Foot of a floor-standing robot arm; it carries the turning column through a bought reducer. Heights are from the floor, radii from the upright axis, angles from the front.
- Floor: eight M24 bolts at radius 490, 8° either side of 45°, 135°, 225° and 315°; 25 mm pins at those four angles.
- Reducer output: 290 mm across, face at height 277, 18 M16 threads on a 245 mm circle, oil drain in its middle.
- Loose stop ring round it: bore 290, 12 thick, kept by M8 screws at radius 190, at 0° and ±85°.
- Two stop buffers, 96 × 36 × 50 mm, at radius 204, 52° either side of the rear; each pushes 120 kN along the circle.
- Cable drum: inside radius 457, lower edge at 98, six M6 screws.
- Cable track: outside radius 402, five M6 screws 65° apart at height 50.
- Cables enter at the rear, through a connector box on a seat at height 35: four M6 screws, 496 and 600 mm behind the axis, 172 mm either side of the middle. An M8 earth stud stands inside it, 545 mm behind the axis.
- Two conduit clamps on the cable floor: one M8 screw each at radius 340, at 140° and 222°, anticlockwise from above.
- Zeroing gauge on the column: its feeler finds a notch at radius 215, 253° and height 338.
- Drain hose, 12 mm, to the rear at height 73.
- Tilting moment 49 kN m. Indoors, 800 a year.

The shape is a wide foot, a floor for the cables and a pedestal for the reducer. At 800 a year ductile iron in sand gives all three in one piece, cast sole down on one core and milled from below and above.

The pedestal flares from 168 mm radius at the top to 268 at the floor. Just under its top, away from the stops, 49 kN m bends it with about 29 MPa. The floor round it bends far more: a plate 22 mm thick between radii 268 and 436, it sees about 160 MPa if the foot holds its edge stiffly, and 230 if that edge can tilt. So the iron must be EN-GJS-500-7, which yields at 320 MPa. The reducer is centred in a 5 mm recess and screwed from below through 35 mm of iron. Each M16 takes up to 4 × 49 / (18 × 0.245) = 44 kN. A 190 mm opening leaves the drain free.

Abutments cast 19° long, and 17° once milled, stand behind the buffers, on piers that run down to the floor, because 120 kN arrives outside the pedestal's top. The floor bolts sit on spot-faced pads 33 mm thick and take up to 25 kN each. Cast lugs carry the cable track, and a milled rim centres the drum.

The model, in CadQuery:

```python
"""Base."""

import math
import cadquery as cq

X, Y, Z = cq.Vector(1, 0, 0), cq.Vector(0, 1, 0), cq.Vector(0, 0, 1)
STOCK = 3  # on the machined faces of castings
LEAD = 0.8  # lead-in chamfer
PITCH = {6: 1, 8: 1.25}
BUFFER_L, BUFFER_W = 96, 36
BUFFER_H = 50
BUFFER_FOOT = 22
ABUTMENT = 19
LONG_FEELER = 107
FEELER_LIFT = 1
NOTCH_D = 5
CARRIER_D, REDUCER_L = 290, 140
OUT_CIRCLE, OUT_ANGLES = 245, range(0, 360, 20)
PILOT = 5  # depth of the recess that centres a carrier
HUB_FLANGE = 35  # iron under the carrier screws
FOOT_R, FOOT_SEAT, FLOOR_BOLT_CIRCLE = 520, 35, 980
FOOT_ANGLES, FLOOR_BOLT_SPREAD = (45, 135, 225, 315), 8
DRUM_R = 457
DRUM_Z = 98
DRUM_SKIRT = 24
TRACK_R = 400
TRACK_T = 2
TRACK_LUGS = range(-130, 131, 65)
TRACK_SCREW_Z = 10
A1_FACE = 417
PEDESTAL_TOP = A1_FACE - REDUCER_L + PILOT
BOX_FRONT = -416
BOX_BACK = -625
BOX_HALF = 150
BOX_FOOT = 32
DRAG_TRAVEL = 24
DOG_SPREAD = 28
DRAG_RING_R = 179
KEEPER_R = 190
KEEPER_ANGLES = (-85, 0, 85)
A1_STOP_R = 204
A1_GAUGE, A1_GAUGE_Z, DRAIN_HOSE, DRAIN_Z = (215, 253), 446, 12, 73  # radius and angle
BASE_EARTH = (-545, -5)
BASE_FLOOR, FLOOR_CLAMP_R, FLOOR_CLAMP_ANGLES = 40, 340, (140, 222)
FLAT_CORNER = 10
HERE = cq.Location()


def facing(way, x=0, y=0, z=0):
    """A frame at a point whose z looks along way."""
    return cq.Location(cq.Plane((x, y, z), Y if abs(way.x) > 1e-6 else X, way))


def turn(angle):
    return cq.Location((0, 0, 0), (0, 0, 1), angle)


ALONG_X = facing(X)


def polar(r, angle):
    return r * math.cos(math.radians(angle)), r * math.sin(math.radians(angle))


def circle(d, angles):
    """Spots on a pitch circle, at these angles."""
    return [polar(d / 2, a) for a in angles]


def outline(corners):
    """A sketch through corners (u, v) or (u, v, radius)."""
    points = [c[:2] for c in corners]
    sketch = cq.Sketch().polygon([*points, points[0]])
    for u, v, radius in (c for c in corners if len(c) == 3):
        sketch = sketch.vertices(cq.selectors.NearestToPointSelector((u, v, 0))).fillet(radius).reset()
    return sketch


def oblong(u0, u1, v0, v1, radius):
    return [(u, v, radius) for u, v in ((u0, v0), (u1, v0), (u1, v1), (u0, v1))]


def sector(inner, outer, start, end, z):
    """Part of a ring, between two angles, drawn at height z."""
    arcs = [cq.Edge.makeCircle(r, cq.Vector(0, 0, z), Z, min(start, end), max(start, end)) for r in (outer, inner)]
    wire = cq.Wire.assembleEdges([
        arcs[0],
        cq.Edge.makeLine(arcs[0].endPoint(), arcs[1].endPoint()),
        arcs[1],
        cq.Edge.makeLine(arcs[1].startPoint(), arcs[0].startPoint()),
    ])
    return cq.Workplane("XY", origin=(0, 0, z)).newObject([wire]).toPending()


def revolved(corners, at=HERE):
    """Revolves a half section (r, z) about the frame's z."""
    body = cq.Workplane("XZ").placeSketch(outline(corners)).revolve(360, (0, 0, 0), (0, 1, 0))
    return cq.Workplane(obj=body.val().moved(at))


def extruded(corners, start, end, at=HERE):
    """Extrudes an outline along the frame's z."""
    body = cq.Workplane("XY", origin=(0, 0, start)).placeSketch(outline(corners)).extrude(end - start)
    return cq.Workplane(obj=body.val().moved(at))


def lofted(*sections):
    """Lofts between outlines, each given as (z, corners)."""
    sketches = [outline(corners).moved(cq.Location((0, 0, z))) for z, corners in sections]
    return cq.Workplane("XY").placeSketch(*sketches).loft()


def ring(inner, d, z, high):
    return cq.Workplane("XY", origin=(0, 0, z)).circle(d / 2).circle(inner / 2).extrude(high)


def rods(d, start, end, at=HERE, spots=((0, 0),)):
    """Cylinders along the frame's z."""
    body = cq.Workplane("XY", origin=(0, 0, start)).pushPoints(list(spots)).circle(d / 2).extrude(end - start)
    return cq.Workplane(obj=body.val().moved(at))


def sink(part, d, at, spots=((0, 0),), depth=0):
    """Cuts flat-bottomed holes or spot faces."""
    return part.cut(rods(d, -depth, STOCK + 1, at, spots))


def drill(part, d, depth, at, spots=((0, 0),)):
    return part.cut(rods(d, -depth, 0.5, at, spots))


def tap(part, d, depth, at, spots=((0, 0),)):
    part = drill(part, d, depth, at, spots)
    return part.cut(rods(d - PITCH[d], -depth - 3 * PITCH[d], 0, at, spots))


FLOOR_BOLTS = circle(FLOOR_BOLT_CIRCLE, [a + s * FLOOR_BOLT_SPREAD for a in FOOT_ANGLES for s in (-1, 1)])
BOX_SPOTS = [(x, s * (BOX_HALF + 22)) for x in (BOX_BACK + 25, BOX_FRONT - 80) for s in (-1, 1)]
DRUM_SCREWS = [turn(a) * facing(X, DRUM_R, 0, DRUM_Z + 11) for a in range(30, 360, 60)]
TRACK_SCREWS = [turn(a) * facing(-X, TRACK_R + TRACK_T, 0, BASE_FLOOR + TRACK_SCREW_Z) for a in TRACK_LUGS]
PEDESTAL = facing(Z, z=PEDESTAL_TOP)
UNDER_PEDESTAL = PEDESTAL_TOP - PILOT - HUB_FLANGE
A1_STOP_ANGLES = [180 + side * (DRAG_TRAVEL + DOG_SPREAD) for side in (-1, 1)]  # the middles of its two buffers; their abutments lie below the first angle and above the second
A1_NOTCH = facing(Z, *polar(*A1_GAUGE), A1_GAUGE_Z - LONG_FEELER - FEELER_LIFT)
KEEPER_SPOTS = circle(2 * KEEPER_R, KEEPER_ANGLES)
back, wide = BUFFER_L / 2, BUFFER_W / 2


def base_skin():
    rim = DRUM_R + STOCK
    skin = revolved([(0, -STOCK), (FOOT_R, -STOCK), (FOOT_R - 3, 58, 10), (rim + 4, DRUM_Z + STOCK), (rim - 8, DRUM_Z + STOCK), (rim - 12, 30), (0, 30)])
    for angle, half in [*((a, 115) for a in FOOT_ANGLES), (180, BOX_HALF + BOX_FOOT + 8)]:  # pockets for the floor bolts and the box
        pocket = [(-half, FOOT_SEAT, 8), (half, FOOT_SEAT, 8), (half + 60, 110), (-half - 60, 110)]
        skin = skin.cut(extruded(pocket, 300, 600, turn(angle) * ALONG_X))
    skin = skin.union(revolved([
        (0, 20), (rim + 2, 20), (rim - 0.5, DRUM_Z + 22), (rim - 20, DRUM_Z + 22), (rim - 26, BASE_FLOOR, 12), (268, BASE_FLOOR, 40),
        (168, PEDESTAL_TOP + STOCK), (0, PEDESTAL_TOP + STOCK)]))  # rim, floor, and a pedestal that flares to bear 49 kN m of tilt
    skin = skin.cut(extruded([(-105, 42, 10), (105, 42, 10), (112, 130), (-112, 130)], -500, -380, ALONG_X))  # cable notch
    skin = skin.union(lofted(*(
        (z, oblong(BOX_BACK - 10 - grow, -440, -186 - grow, 186 + grow, 15)) for z, grow in ((-STOCK, 1.5), (FOOT_SEAT, 0)))))  # tongue under the box
    for angle, side in zip(A1_STOP_ANGLES, (-1, 1)):  # piers under the abutments
        pier = sector(100, A1_STOP_R + 30, angle + 3 * side, angle + side * (ABUTMENT + 15), 30)
        skin = skin.union(pier.extrude(PEDESTAL_TOP - 31, taper=1.5))
    middle = math.ceil(math.hypot(A1_STOP_R, back)) - 2
    for angle, side in zip(A1_STOP_ANGLES, (-1, 1)):
        pad, wall = (angle + side * math.degrees(v / A1_STOP_R) for v in (back - BUFFER_FOOT, back - 8))
        for start, end, half, high in ((pad, wall + 2 * side, wide - 2, STOCK), (wall, wall + side * ABUTMENT, wide + 1, BUFFER_H + STOCK)):
            abutment = sector(middle - half, middle + half, start, end, PEDESTAL_TOP - 2)
            skin = skin.union(abutment.extrude(high + 2, taper=1.5))
    skin = skin.union(revolved([(0, -5), (9, -5), (8, STOCK), (0, STOCK)], A1_NOTCH))
    for angle in KEEPER_ANGLES:  # ribs
        rib = lofted((30, oblong(150, 212, -14, 14, 8)), (PEDESTAL_TOP + STOCK, oblong(150, KEEPER_R + 13, -10, 10, 8)))
        skin = skin.union(rib.rotate((0, 0, 0), (0, 0, 1), angle))
    for angle in TRACK_LUGS:  # lugs for the cable track
        lug = lofted(*(
            (z, oblong(TRACK_R + TRACK_T + less, 442, less - 12, 12 - less, 4)) for z, less in ((BASE_FLOOR - 0.5, 0), (BASE_FLOOR + 24, 0.45))))
        skin = skin.union(lug.rotate((0, 0, 0), (0, 0, 1), angle))
    return skin


def base_room():
    ceiling = UNDER_PEDESTAL - STOCK
    room = revolved([(0, -10), (442, -10), (436, 18, 10), (258, 18, 40), (170, ceiling, 10), (95, ceiling), (95, PEDESTAL_TOP + 10), (0, PEDESTAL_TOP + 10)])
    for angle, side in zip(A1_STOP_ANGLES, (-1, 1)):
        room = room.union(extruded(oblong(100, A1_STOP_R + 2, -32, 32, 14), 0, ceiling - 2, turn(angle + side * (ABUTMENT / 2 + 9))))
    return room


# A casting less its cored room and its machined features
base = base_skin().cut(base_room())

sole = ring(870, 2 * FOOT_R + 10, 0, -STOCK - 1)
tongue = extruded(oblong(BOX_BACK - 20, -460, -195, 195, FLAT_CORNER), -STOCK - 1, 0)
screw_face = ring(180, 278, UNDER_PEDESTAL, -STOCK - 1)
pedestal_top = ring(CARRIER_D - 10, 2 * DRAG_RING_R + 4, PEDESTAL_TOP, STOCK + 1)
pilot_r = CARRIER_D / 2
carrier_pilot = revolved(
    [(0, -PILOT), (pilot_r, -PILOT), (pilot_r, -LEAD), (pilot_r + LEAD, 0), (pilot_r - 1, 0.5), (pilot_r - 1, STOCK + 1), (0, STOCK + 1)], PEDESTAL)
drum_seat = ring(2 * DRUM_R - 0.4, 2 * DRUM_R + 40, DRUM_Z, DRUM_SKIRT)
base = base.cut(sole).cut(tongue).cut(screw_face).cut(pedestal_top).cut(carrier_pilot).cut(drum_seat)

# carrier screws
base = drill(base, 17.5, PILOT + HUB_FLANGE + 1, PEDESTAL, circle(OUT_CIRCLE, OUT_ANGLES))

# buffer seats and screws, in frames whose y points at the abutment
for angle, half_turn in zip(A1_STOP_ANGLES, (180, 0)):
    at = PEDESTAL * turn(angle) * cq.Location((A1_STOP_R, 0, 0)) * turn(half_turn)
    seat = oblong(-wide - 13, wide + 13, back - BUFFER_FOOT - 6, back, FLAT_CORNER)
    base = base.cut(extruded(seat, 0, BUFFER_H + STOCK + 1, at))
    base = tap(base, 8, 19, at, [(0, (BUFFER_L - BUFFER_FOOT) / 2)])

# notch face and A1 notch, with a drill's point
base = sink(base, 22, A1_NOTCH)
base = drill(base, NOTCH_D, 0.3, A1_NOTCH)
base = base.cut(revolved([(0, -0.3 - 0.3 * NOTCH_D), (NOTCH_D / 2, -0.3), (0, -0.3)], A1_NOTCH))

# keeper seats and screws
base = sink(base, 36, PEDESTAL, KEEPER_SPOTS)
base = tap(base, 8, 18, PEDESTAL, KEEPER_SPOTS)

# floor bolts and their seats, locating pins
base = sink(base, 46, facing(Z, z=FOOT_SEAT - 2), FLOOR_BOLTS)
base = sink(base, 26, facing(Z, z=FOOT_SEAT - 2), FLOOR_BOLTS, FOOT_SEAT - 1.95)
base = drill(base, 25, FOOT_SEAT + 1, facing(Z, z=FOOT_SEAT), circle(FLOOR_BOLT_CIRCLE, FOOT_ANGLES))

# box screws
base = tap(base, 6, 13, facing(Z, z=FOOT_SEAT), BOX_SPOTS)

# a spot-faced thread for the earth stud
earth_stud = facing(Z, *BASE_EARTH, FOOT_SEAT - 2)
base = sink(base, 22, earth_stud)
base = tap(base, 8, 15, earth_stud)

# drum, track and clamp screws
for at in DRUM_SCREWS:
    base = tap(base, 6, 24, at)
for at in TRACK_SCREWS:
    base = tap(base, 6, 14, at)
base = tap(base, 8, 26, facing(Z, z=BASE_FLOOR), circle(2 * FLOOR_CLAMP_R, FLOOR_CLAMP_ANGLES))

# way for the drain hose
base = drill(base, DRAIN_HOSE + 8, 45, facing(-X, -262, 0, DRAIN_Z))

result = base
```
